This piece closes the front of a toy's body, where a cab docks. Datum: x = 0 at its front plane, rearward positive; y from the middle, positive to the left as one faces the piece, with the -y side called near; z from the floor. Sizes in mm.

- Body outline at the seam, x 7.2: 88.4 wide at z 17.5, sides leaning in 1.4°, top at z 90.5, its corners rounded to 8.5.
- The body's lip lies 1 inside that outline and runs 1.6 forward. Below z 46.9 it is a 1 thick wall that reaches x 1.7, but stops at x 3.1 below z 19.8. With a roof at z 45.5 to 46.9, this wall forms the tunnel for the cab's chassis.
- 2.6 screws from behind: y ±25.8, z 64.5; y ±27, z 83. Seats at x 10.4, tips at x 4.
- Hooks at y ±22.8 to 25.4, z 52.6 to 58.2, slide 3 toward +y, and rest against this piece. Each has a barb that stands out 1.5 toward -y, ahead of x -2.6.
- A latch 38.6 wide, showing above z 72, has 3.6 pins at x 8.2, z 73 and 85, out to y ±22.6 and ±22. The lower two lie in forks of the body at y ±20.3 to 22.3, whose slots are 3.8 high about z 72.8 and open forward. A 90 N pull forward must be held.
- Cab: chassis 81 wide, 44 high, top edges rounded to 6; rails at z 24.5 to 26.1, 79.2 apart, which the body carries from x 4.3 back; key 1.8 x 8.2 x 2.6 at y 6, z 53.
- 90 N sideways on either leg at z 24.5.
- 100,000 a year.

The legs beside the chassis decide the shape. Only 2.3 mm is left between outline and opening. Even a solid leg 7.2 deep would see about 300 MPa, from 90 N acting 21 mm below its root. So each rail's nose is moulded on the leg and reaches round the body's wall, which then takes the push either way.

The piece is ABS, injection moulded and pulled along x, so rim, openings, key and bosses all come from a plain two-part tool. The front wall is 1.6 mm. A 0.9 mm skin laps over the body's lip and hides the joint.

Four 5.4 mm bosses with 2.2 mm pilots give the screws 6.4 mm to bite in, point included, and leave the front free of heads. A notch 40 mm wide clears the latch. Beside it, fingers reach back to the latch's four pins: one pair closes its bearings, the other takes the forward pull. The near hook window's outer edge is the hooks' stop.

CAD program (build123d, mm):

```python
"""Collar face. Its front plane is at x = -55.5 here, so x is the brief's less 55.5; y and z are the brief's."""

from functools import cache
from math import radians, tan
from build123d import *

WALL = 1.6
DRAFT = 0.6  # degrees; upright walls lean by it
PLAY = 0.2  # between moulded pieces
BLEND = 0.4  # on small edges that show
OVER = 1  # how far a cut runs past the face that it opens
SIDES = (-1, 1)
LEAD_IN = 0.3
SKIRT_Z = 17.5
FENDER_Y = 52
TUNNEL_Z = 45.5
TUNNEL_R = 6
LEDGE_Z = 46.9
RAIL_Y, RAIL_Z, RAIL_NOSE_R = 39.6, (24.5, 26.1), 2.2
FACE_X, SEAM_X, SEAM_BEVEL = -55.5, -48.3, 0.4
COLLAR_Y, COLLAR_Z, COLLAR_R, COLLAR_LEAN = 44.2, 90.5, 8.5, 1.4
FOOT_R, EDGE_R = 3, 0.8
ARCH_RIM, FOOT_RETURN = 0.3, 2.2  # the rim round the tunnel's mouth, and its height along the feet
COLLAR_WALL, SKIN, LAP, LAP_PLAY = 2, 0.9, 1.6, 0.1  # the face laps over a lip of the body, and over the tunnel's walls
RAIL_JOINT_X = -51.2  # each rail's nose belongs to the face, whose leg it hooks over the tunnel's wall
NOTCH_Y, NOTCH_Z = 20, 72.2
PANEL_Z, PANEL_H = (49.7, 62), 0.4
KEY_Y, KEY_Z, KEY_H = (6, 7.8), (53, 61.2), 2.6
PILOT_D = 2.2
BOSS_D = 5.4
FACE_SCREWS = [(side * y, z) for side in SIDES for y, z in ((25.8, 64.5), (27, 83))]
FACE_SCREW_X = -43.5
LID_Z = 97
LATCH_PIVOT = (-47.3, 73)
TRUNNION_D = 3.6
LATCH_HUB_R = 2.3
STUD_Y, STUD_Z = 22, 85  # a stud on each cheek takes a pull on the nose straight to the collar face
FORK_Y = (20.3, 22.3)
FORK_SEAT = 0.2
HOOK_Y = (-25.4, 22.8)
HOOK_W = 2.6
HOOK_Z = (52.6, 58.2)
WINDOW_Y, SLIDE = 17.5, 3
SLIDER_SPRING_Z = sum(HOOK_Z) / 2
X = Vector(1, 0, 0)
Z = Vector(0, 0, 1)


def slope(degrees):
    return tan(radians(degrees))


def at_x(x):
    """Sketch plane with coordinates (y, z)."""
    return Plane.YZ.offset(x)


def at_y(y):
    """Sketch plane with coordinates (x, z)."""
    return Plane.XZ.offset(-y)


def at_z(z):
    return Plane.XY.offset(z)


def grown(span, by):
    return min(span) - by, max(span) + by


def both(half, middle=0):
    return middle - half, middle + half


def on(side, span):
    return tuple(sorted(side * v for v in span))


def outline(plane, *corners):
    """A polygon; a corner is (u, v), or (u, v, radius) if it is rounded."""
    with BuildSketch(plane) as sketch:
        with BuildLine():
            Polyline(*(corner[:2] for corner in corners), close=True)
        make_face()
        for u, v, *radius in corners:
            if radius and radius[0]:
                fillet(sketch.vertices().sort_by_distance((u, v, 0))[0], radius[0])
    return sketch.sketch.face()


def oblong(plane, u, v, r=0):
    return outline(plane, (u[0], v[0], r), (u[1], v[0], r), (u[1], v[1], r), (u[0], v[1], r))


def drafted(face, way, length, angle=DRAFT):
    """The face extruded along way, narrowing by the angle."""
    solid = Solid.extrude(face, way * length)
    walls = [f for f in solid.faces() if abs(f.normal_at().dot(way)) < 0.5]
    return solid.draft(walls, Plane(face.center(), z_dir=way), angle) if angle else solid


def block(x, y, z, way=Z, angle=DRAFT, r=0):
    """A pad, rib or pocket that fills the three spans at its root and narrows along way."""
    plane, span, u, v = (at_x, x, y, z) if way.X else (at_y, y, x, z) if way.Y else (at_z, z, x, y)
    return drafted(oblong(plane(min(span) if sum(way) > 0 else max(span)), u, v, r), way, max(span) - min(span), angle)


def post(root, way, d, length, angle=DRAFT):
    """A boss, pin or hole of diameter d at its root."""
    plane = Plane(root, z_dir=way)
    return Solid.make_cone(d / 2, d / 2 - length * slope(angle), length, plane) if angle else Solid.make_cylinder(d / 2, length, plane)


def stub(root, way, d, length, angle=0):
    """A trunnion, spigot or boss with a lead-in."""
    with BuildPart() as part:
        add(post(root, way, d, length, angle))
        chamfer(part.faces().sort_by(Axis(root, way))[-1].edges(), LEAD_IN)
    return part.part


def collar_outline(x, inset=0, low=SKIRT_Z, high=None, r=0):
    high, r = (high, r) if high else (COLLAR_Z - inset, COLLAR_R - inset)
    foot, top = (COLLAR_Y - inset - (z - SKIRT_Z) * slope(COLLAR_LEAN) for z in (low, high))
    return outline(at_x(x), (-foot, low), (foot, low), (top, high, r), (-top, high, r))


def tunnel_outline(x, rim=0):
    return collar_outline(x, COLLAR_WALL + rim, SKIRT_Z - OVER, TUNNEL_Z - rim / 2, TUNNEL_R)


def toe(play=0):
    """Where the face's rim turns under its legs."""
    return block((FACE_X - OVER, FACE_X + FOOT_R + play), both(FENDER_Y), (SKIRT_Z - 2 * OVER, SKIRT_Z + FOOT_RETURN + play), angle=0)


def lap(inset, length, high=None, lead_in=0):
    """The collar's outline from the seam forward: a lip of the body, or the room for it in the face."""
    with BuildPart() as part:
        add(drafted(collar_outline(SEAM_X, inset, SKIRT_Z - OVER, high), -X, length))
        if lead_in:
            chamfer(part.faces().sort_by(Axis.X)[0].edges(), lead_in)
        split(bisect_by=at_z(SKIRT_Z))
    return part.part


def collar_notch():
    return block((FACE_X - OVER, SEAM_X + OVER), both(NOTCH_Y), (NOTCH_Z - PLAY / 2, COLLAR_Z + OVER), X)


def blended(opening):
    """A cut through the collar's face that also rounds the edge which it leaves."""
    with BuildPart() as cut:
        add([opening, block((FACE_X - 2 * OVER, FACE_X), both(FENDER_Y), (0, LID_Z), angle=0)])
        fillet(cut.faces().filter_by(Axis.X).sort_by(Axis.X)[1].inner_wires()[0].edges(), BLEND)
    return cut.part


@cache
def make_collar_face():
    depth, inside_x, (pivot_x, pivot_z) = SEAM_X - FACE_X, FACE_X + WALL, LATCH_PIVOT
    with BuildPart() as face:
        add(drafted(collar_outline(SEAM_X), -X, depth))
        chamfer(face.faces().sort_by(Axis.X)[-1].edges().sort_by(Axis.Z)[1:], SEAM_BEVEL)
        fillet(face.faces().sort_by(Axis.X)[0].edges().sort_by(Axis.Z)[0], FOOT_R)
        fillet(face.faces().sort_by(Axis.X)[0].edges().sort_by(Axis.Z)[1:], EDGE_R)

        # Hollow back, with rebates for the body's lip and the tunnel's walls
        with BuildPart(mode=Mode.SUBTRACT):
            add([lap(COLLAR_WALL, depth - WALL), lap(SKIN, LAP + PLAY), lap(SKIN, depth - WALL, LEDGE_Z + LAP_PLAY)])
            add(toe(), mode=Mode.SUBTRACT)

        # Arch; the notch with its sill, the fingers that close the latch's forks, and those that back its studs
        add(blended(drafted(tunnel_outline(FACE_X + FOOT_R, ARCH_RIM), -X, FOOT_R + OVER, 0)), mode=Mode.SUBTRACT)
        add(block((inside_x, pivot_x - LATCH_HUB_R - 2 * PLAY), both(NOTCH_Y), (NOTCH_Z - WALL, NOTCH_Z + OVER), X))
        for side in SIDES:
            add(block((inside_x, pivot_x - (TRUNNION_D + PLAY) / 2), on(side, (NOTCH_Y - PLAY, FORK_Y[1])), both(TRUNNION_D / 2 - PLAY, pivot_z - FORK_SEAT), X))
            add(block((inside_x, pivot_x - TRUNNION_D / 2 - 2 * PLAY), on(side, (NOTCH_Y - PLAY, STUD_Y)), both(TRUNNION_D / 2 - PLAY, STUD_Z), X))
        add(blended(collar_notch()), mode=Mode.SUBTRACT)

        # The rails' noses; behind the rim they stand clear of the leg, and take the tunnel's wall between
        for side in SIDES:
            root, nose, tail = COLLAR_Y - OVER, FACE_X + PLAY, RAIL_JOINT_X - LAP_PLAY
            wall = COLLAR_Y - COLLAR_WALL - (RAIL_Z[1] - SKIRT_Z) * slope(COLLAR_LEAN) - LAP_PLAY
            plan = [(nose, root), (nose, RAIL_Y, RAIL_NOSE_R), (tail, RAIL_Y + PLAY / 4), (tail, wall - LEAD_IN), (tail - LEAD_IN, wall), (inside_x, wall), (inside_x, root)]
            extrude(outline(at_z(RAIL_Z[0]), *((x, side * y, *r) for x, y, *r in plan)), RAIL_Z[1] - RAIL_Z[0], Z)

        # Panel, key and the hooks' windows; a bevel inside the near one pushes the barb aside as the face goes on
        add(block((FACE_X - PANEL_H, FACE_X), both(NOTCH_Y), PANEL_Z, -X, r=EDGE_R))
        add(block((FACE_X - KEY_H, FACE_X), KEY_Y, KEY_Z, -X))
        for y in ((HOOK_Y[0], -WINDOW_Y), (WINDOW_Y, HOOK_Y[1] + HOOK_W + SLIDE + PLAY)):
            add(block((FACE_X - OVER, inside_x), y, grown(HOOK_Z, PLAY), -X, 0), mode=Mode.SUBTRACT)
        chamfer(face.edges().filter_by(Axis.Z).sort_by_distance((inside_x, HOOK_Y[0], SLIDER_SPRING_Z))[0], EDGE_R)

        # Screw bosses
        length = FACE_SCREW_X - WALL - inside_x
        add([stub((inside_x, y, z), X, BOSS_D, length, DRAFT) for y, z in FACE_SCREWS])
        add([post((inside_x + length, y, z), -X, PILOT_D, length) for y, z in FACE_SCREWS], mode=Mode.SUBTRACT)
    return face.part


result = make_collar_face()
```
